A robot's gripper squares up carton bundles with two side paddles. Each paddle hangs on two of these arms, one at each end of a pivot bar.

- Datum: the bar's axis; x points away from the bundle, z up.
- The bar is 25.4 mm in diameter, of weldable aluminium, and is welded to the arm.
- The paddle is a flat aluminium plate, welded on at x = -135, from z = -185 to -385.
- At one end of the bar an air actuator drives the arm, through a flange with four M6 threads on a 48 mm circle. The first is on the x axis.
- The actuator gives at most 90 Nm and swings the paddle by 20 degrees.
- The gripper's mass comes off the payload.
- One shape should serve all four places. 2,000 a year.

Everything lies in one plane, so the arm can be a flat plate: laser-cut from 12.7 mm 6061-T6, which welds to bar and paddle. Flat, it also turns over to serve left and right. Every arm gets the four 6.6 mm screw holes, though only the driven ones use them.

The arm drops from the pivot and runs down a straight edge at x = -135. That edge backs the paddle from its top to 15 mm above its lower rim. The hole for the bar is 25.7 mm, for an easy fit before welding.

If one arm takes the full 90 Nm, the force at the paddle's middle is 90 / 0.285 = 316 N. At the bend above the paddle, the arm is 50 mm wide and sees 316 x 190 / 5,300 = 11 MPa. That leaves ample room for the strength lost beside the welds. Below that it tapers to 28 mm, as the load falls away, and this saves mass.

CAD program (FreeCAD, mm):

```python
"""Swing arm, drawn flat: y here is the brief's z, and the plate's thickness runs along z."""

import math
import FreeCAD as App
import Part
from FreeCAD import Vector


def polar(length, angle, start=(0, 0)):
    return start[0] + length * math.cos(math.radians(angle)), start[1] + length * math.sin(math.radians(angle))


CLEAR = {3: 3.4, 4: 4.5, 5: 5.5, 6: 6.6, 8: 9, 10: 11, 12: 13.5, 16: 17.5, 20: 22}
WING_T = 12.7
SWING_BAR_D = 25.4
PADDLE_X = -135
PADDLE_Z = (-385, -185)
SWING_SCREWS = [polar(48 / 2, k * 90) for k in range(4)]


def outline(*corners):
    """A face through corners (x, y) or (x, y, radius)."""
    points = [Vector(c[0], c[1], 0) for c in corners]
    ends = []
    arcs = []
    for i, point in enumerate(points):
        radius = corners[i][2] if len(corners[i]) > 2 else 0
        if not radius:
            ends.append((point, point))
            arcs.append(None)
            continue
        back = (points[i - 1] - point).normalize()
        ahead = (points[(i + 1) % len(points)] - point).normalize()
        inward = (back + ahead).normalize()
        half = back.getAngle(ahead) / 2
        setback = radius / math.tan(half)
        start = point + back * setback
        end = point + ahead * setback
        middle = point + inward * (radius / math.sin(half) - radius)
        ends.append((start, end))
        arcs.append(Part.Arc(start, middle, end).toShape())

    edges = []
    for i, arc in enumerate(arcs):
        if arc:
            edges.append(arc)
        edges.append(Part.LineSegment(ends[i][1], ends[(i + 1) % len(ends)][0]).toShape())
    return Part.Face(Part.Wire(edges))


def make_swing_arm():
    profile = outline(
        (42, 40, 36),
        (-30, 40, 36),
        (PADDLE_X, -70, 50),
        (PADDLE_X, PADDLE_Z[0] + 15, 5),
        (PADDLE_X + 28, PADDLE_Z[0] + 15, 10),
        (PADDLE_X + 50, -95, 40),
        (42, -25, 36),
    )
    # Start below z = 0 whichever way the face is wound
    arm = profile.extrude(Vector(0, 0, WING_T))
    holes = [Part.makeCylinder(SWING_BAR_D / 2 + 0.15, WING_T + 2, Vector(0, 0, -1))]
    for x, y in SWING_SCREWS:
        holes.append(Part.makeCylinder(CLEAR[6] / 2, WING_T + 2, Vector(x, y, -1)))
    return arm.cut(holes)


result = make_swing_arm()
Part.show(result)
```
